- Needed: 600 a year, to close the far end of a linear slide and hold that end of its cover.
- All places are from the slide's underside (z) and centre line (y).
- Base: M4 threads at y ±82.5, z 35.5 and at y ±80, z 4.
- Cover: M4 threads at y ±56, z 59.
- End to close: base 175 wide, its walls up to z 41; cover 147 wide, from z 54.5 to 66.5.
- Bearing seat behind the plate: two 4 mm dowels at y ±40, z 28, standing out 4.5.
- A grease gun's coupler, 15 across, must pass straight through at y 25.9, z 23.3.
- Screws available: M4 button heads, 2.2 high.
- Load plates pass above at z 70. The machine's bed is at z 0 and only the base may rest on it.
- The cover's weight is the only steady load.

With only the cover to hold, a thin plate is enough: 5 mm of 6061-T6, milled from flat bar and anodised. Five millimetres also covers the dowels, which stand out 4.5.

The dowels locate it in 4.03 mm through holes, and the cover's far end follows within the 0.25 mm play of its screws. All six screws pass through 4.5 mm holes and pull without locating. Their button heads are 2.2 mm high and sit in recesses 2.4 mm deep, so the end face stays flat. At the four corners the recesses run out through the edge, because a closed one would leave only 0.1 mm of wall at the upper two and break through at the lower two.

The 16 mm port gives the grease coupler 0.5 mm all round, with a chamfer to guide it in. The lower edge stops at z 0.3, clear of the machine's bed, since the dowels rather than the bed set its height.

CAD program (build123d, mm):

```python
"""End plate."""

import math
from collections import namedtuple
from build123d import *

Tap = namedtuple("Tap", "d depth drilled mouth")  # thread, its depth, depth of the core hole, diameter of the lead-in
LEAD_IN = 0.5  # chamfer at bores, spigots and shaft ends
PIN_LEAD_IN = 0.3
Ream = namedtuple("Ream", "d depth through lead_in", defaults=[False, PIN_LEAD_IN])
Clear = namedtuple("Clear", "d depth head sunk", defaults=[0, 0])  # through hole; counterbore's diameter and depth
CORE = {3: 2.5, 4: 3.3, 5: 4.2, 6: 5.0, 8: 6.8}
REAM_STOCK, REAM_ROOM = 0.2, 0.5  # the drill before a reamer is so much smaller, and goes so much deeper
SLIP = 0.03
SMALL_PIN_D = 4
WIDTH = 175
HALF = WIDTH / 2
END_T = 5
AXIS_Z = 34  # the slide's ball screw, above the underside
WALL_TOP, WALL_KNEE, WALL_CROWN = 41, 34.5, 84.5
WAIST = [(HALF, 7, 1), (HALF - 1.7, 9, 3.5), (HALF, 16.5, 3)]  # shallow flute near the foot: y, z, radius
ROOF_Z, ROOF_HALF, EAVE_Z = 66.5, 73.5, 61
LEDGE_Y, LEDGE_Z, FLAT_HALF = 48.5, 65.8, 44
ROOF = [(ROOF_HALF, EAVE_Z, 2), (LEDGE_Y, LEDGE_Z, 3), (FLAT_HALF + 1.2, LEDGE_Z, 3.5), (FLAT_HALF, ROOF_Z, 1)]
PLATE_ROOF = [ROOF[0], (LEDGE_Y, ROOF_Z, 3)]  # the plates have the cover's shoulders without its step
COVE_Z, COVE_R = 43, 7  # where the plates' edge turns in under the cover
PLATE_LIFT = 0.3  # the pinned plates end above the underside, so that only the base lies on the host's bed
CORNER_SCREWS = [(82.5, 35.5), (80, 4)]  # upper and lower, y and z
NOTCH_W = 8
ELBOW_NECK = 4
PORT_Y = 56
PORT_Z = 59
END_NOTCH = 2.4
END_PIN = (40, 28)
END_PIN_HOLE = Ream(SMALL_PIN_D + SLIP, END_T, True)
END_HOLE = Clear(4.5, END_T, NOTCH_W, END_NOTCH)
GREASE_PORT_D = 16  # through end plate and support seat, for a grease gun's coupler of 15
FLANGE_D = 48
OIL_ANGLE = -22.5


def pair(y, z):
    """Two places on an end face, left and right."""
    return [(y, z), (-y, z)]


def mirrored(half):
    return half + [(-y, *rest) for y, *rest in reversed(half)]


def on_circle(pcd, angles, z=AXIS_Z):
    return [(pcd / 2 * math.cos(math.radians(a)), z + pcd / 2 * math.sin(math.radians(a))) for a in angles]


CORNERS = [p for corner in CORNER_SCREWS for p in pair(*corner)]
PORTS = pair(PORT_Y, PORT_Z)
GREASE_PORT = on_circle(FLANGE_D + 2 * ELBOW_NECK, [OIL_ANGLE])
PLATE_EDGE = mirrored([(HALF, PLATE_LIFT, 0.5), *WAIST, (HALF, WALL_KNEE, 3), (WALL_CROWN, WALL_TOP, 2), (ROOF_HALF, COVE_Z, COVE_R), *PLATE_ROOF])


def front(x):
    """An end face that looks toward -x, into the slide."""
    return Plane((x, 0, 0), x_dir=(0, -1, 0), z_dir=(-1, 0, 0))


def back(x):
    return Plane.YZ.offset(x)


def outline(corners):
    """A face from corners (x, y, radius)."""
    with BuildSketch() as sketch:
        Polygon(*[c[:2] for c in corners], align=None)
        for radius in sorted({c[2] for c in corners} - {0}):
            spots = [Vector(c[:2]) for c in corners if c[2] == radius]
            fillet([v for v in sketch.vertices() if any((Vector(v) - s).length < 1e-4 for s in spots)], radius)
    return sketch.sketch


def turned(profile):
    """A solid of revolution about z from points (radius, z)."""
    with BuildPart() as part:
        with BuildSketch(Plane.XZ):
            Polygon(*profile, align=None)
        revolve(axis=Axis.Z)
    return part.part


def mouth(d, lead_in):
    return [(0, 0), (d / 2 + lead_in, 0), (d / 2, -lead_in)]


def drill_point(d, depth):
    return [(d / 2, -depth), (0, -depth - d / 2 / math.tan(math.radians(59)))]


def room(hole):
    """The profile of a tapped, reamed or clearance hole, from its face at z = 0 downward."""
    r = hole.d / 2
    if isinstance(hole, Tap):
        core = CORE[hole.d]
        return mouth(hole.d, hole.mouth / 2 - r) + [(r, -hole.depth), (core / 2, -hole.depth)] + drill_point(core, hole.drilled)
    if isinstance(hole, Ream):
        if hole.through:
            return mouth(hole.d, hole.lead_in) + [(r, -hole.depth), (0, -hole.depth)]
        core = round(hole.d - REAM_STOCK, 1)
        return mouth(hole.d, hole.lead_in) + [(r, -hole.depth), (core / 2, -hole.depth)] + drill_point(core, hole.depth + REAM_ROOM)
    head = [(hole.head / 2, 0), (hole.head / 2, -hole.sunk), (r, -hole.sunk)] if hole.head else [(r, 0)]
    return [(0, 0), *head, (r, -hole.depth), (0, -hole.depth)]


def bore(*steps):
    """The profile of a stepped bore from (diameter, depth), with a lead-in at each step."""
    profile, z = [(0, 0)], 0
    for d, depth in steps:
        profile += [(d / 2 + LEAD_IN, -z), (d / 2, -z - LEAD_IN), (d / 2, -depth)]
        z = depth
    return profile + [(0, -z)]


def holes(face, places, hole):
    """Cuts a pattern of holes into the part that is being built."""
    cutter = turned(hole if isinstance(hole, list) else room(hole))
    with Locations(face):
        with Locations(*places):
            add(cutter, mode=Mode.SUBTRACT)


def notch_ends():
    """Each corner screw with the place beyond the edge to which its notch runs out."""
    (y1, z1), (y2, z2) = CORNER_SCREWS
    return list(zip(CORNERS, pair(y1 + 1.5 * NOTCH_W, z1) + pair(y2, z2 - 1.5 * NOTCH_W)))


def notches():
    with BuildSketch() as sketch:
        for screw, end in notch_ends():
            SlotCenterPoint((Vector(screw) + Vector(end)) / 2, end, NOTCH_W)
    return sketch.sketch


with BuildPart() as plate:
    with BuildSketch(back(0)):
        add(outline(PLATE_EDGE))
    extrude(amount=END_T)
    with BuildSketch(back(END_T)):
        add(notches())
    extrude(amount=-END_NOTCH, mode=Mode.SUBTRACT)
    holes(back(END_T), CORNERS, Clear(END_HOLE.d, END_T))
    holes(back(END_T), PORTS, END_HOLE)
    holes(front(0), pair(*END_PIN), END_PIN_HOLE)
    holes(back(END_T), GREASE_PORT, bore((GREASE_PORT_D, END_T)))

result = plate.part
```
